Job: hold the two lengthwise girders of a heavy cart's frame parallel, and carry the cables that cross between them.

Taking the tie's middle as datum, the girders' inner faces are at ±225 mm. They are 160 mm high, from the deck down to the frame's underside, with corners rounded to 16 mm, so the middle 128 mm is flat. A coil on the deck tries to spread the girders; allow 37 kN of pull on one tie.

Two cable clips hang below it, at ±130 mm. Each is held by an M6 screw driven from underneath, with 8 mm of its length beyond the clip. Nothing may hang below the frame's underside except clips and cables. Dry indoor use; 120 a year.

The tie mostly works in tension, but it should also hold the girders upright, so I make it as deep as they are. A 160 x 80 x 8 mm channel in S355, sawn to 450 mm, does this and has a flat flange below for the clips. Its section of 2,430 mm² carries 37 kN at 15 MPa. It is welded between the girders, whose rounded corners fall away from the ends of its flanges by 2 to 16 mm. So I count only the web where it meets the flat: 128 x 8 mm carries the same pull at 36 MPa, which is still little for S355.

Box section would do the same work, but the open channel is about half as heavy and leaves the far end of each thread in sight. The two M6 holes are at ±130 mm, 40 mm from the channel's back and so in the middle of the flange. Eight millimetres of steel gives each screw 1.3 diameters of thread, so no nuts or welded bosses are needed.

CAD program (CadQuery, mm):

```python
"""Cross tie."""

import cadquery as cq

SIDES = (-1, 1)  # near then far across the deck; caster end then drive end along it
BEAM_H, BEAM_W, BEAM_WALL = 160, 80, 8  # channel, its back outward
BOX = 160
GIRDER_Y = 305
TIE_L = 2 * GIRDER_Y - BOX
CLIP_Y = 130


def channel(length, height=BEAM_H, flange=BEAM_W, wall=BEAM_WALL):
    """Along x, its back on z = 0."""
    inside = (
        cq.Workplane("XY", origin=(0, 0, wall))
        .box(length, height - 2 * wall, flange, centered=(True, True, False))
    )
    return (
        cq.Workplane("XY")
        .box(length, height, flange, centered=(True, True, False))
        .cut(inside)
    )


def flange_holes(d, edge, places):
    """Drills through a channel's upper (1) or lower (-1) flange, at (x, distance from its back)."""
    return cq.Workplane("XZ").pushPoints(places).circle(d / 2).extrude(-edge * BEAM_H)


TIE_TAPS = [(s * CLIP_Y, BEAM_W / 2) for s in SIDES]

tie = channel(TIE_L).cut(flange_holes(6, -1, TIE_TAPS))  # for the cable clips

result = tie
```
